A 20 x 20 mm gear rack, 1,571 mm long, lies on top of an aluminium boom but can only be screwed from the side; this piece holds it to the boom. The rack has 13 cross holes for M5 screws, 7.5 mm above the boom, the first 31.4 mm from its end and then every 125.7 mm. Beside the rack the boom's wall is 10 mm thick over a strip 18 mm wide and can be tapped anywhere along it. The pinion overhangs the rack by 2 mm on each side, its teeth reach down to 16 mm above the boom, and it pushes along the rack with up to 2.0 kN. Thirty a year, for a workshop with flux dust.

The rack needs an upright face beside it along its whole length, and a plain bar gives that. The pinion's overhanging teeth come down to 16 mm, so the bar is 14 mm high and passes 2 mm under them. It is 16 mm wide, inside the thick strip, and the rack's M5 screws find ample thread in it.

Twelve M5 screws go down into the boom, midway between the rack's screws so that the holes never meet. They sit on the bar's centre line, where their 8.5 mm heads clear the pinion's side by 1.75 mm. At 5 kN each and a friction of 0.15 they hold 12 x 5 x 0.15 = 9 kN against 2.0 kN.

Bright bar in S235 is straight and true enough as bought, but 16 x 14 mm is not a stock size. So 16 mm square bar is sawn to length, milled to 14 mm on its top face, drilled and tapped in a jig, and blackened. If the milling leaves it bowed, the screws into the boom draw it flat.

The part in CadQuery (millimetres):

```python
"""Rack carrier."""

import math
import cadquery as cq

CLEAR = {3: 3.4, 4: 4.5, 5: 5.5, 6: 6.6, 8: 9, 10: 11, 12: 13.5, 16: 18}
MODULE = 2
RACK_TEETH = 250
RACK_PITCH = math.pi * MODULE
RACK_L = RACK_TEETH * RACK_PITCH
RACK_HOLES, RACK_HOLE_V = [RACK_PITCH * (5 + 20 * k) for k in range(13)], 7.5
CARRIER_W, CARRIER_H, CARRIER_HOLES = 16, 14, [RACK_PITCH * (15 + 20 * k) for k in range(12)]

carrier = (
    cq.Workplane("XY")
    .box(CARRIER_W, RACK_L, CARRIER_H, centered=(True, False, False))
    .faces(">Z")
    .workplane(origin=(0, 0, CARRIER_H))
    .pushPoints([(0, v) for v in CARRIER_HOLES])
    .hole(CLEAR[5])
    .faces(">X")
    .workplane(origin=(CARRIER_W / 2, 0, 0))
    .pushPoints([(u, RACK_HOLE_V) for u in RACK_HOLES])
    .hole(5)
)

result = carrier
```
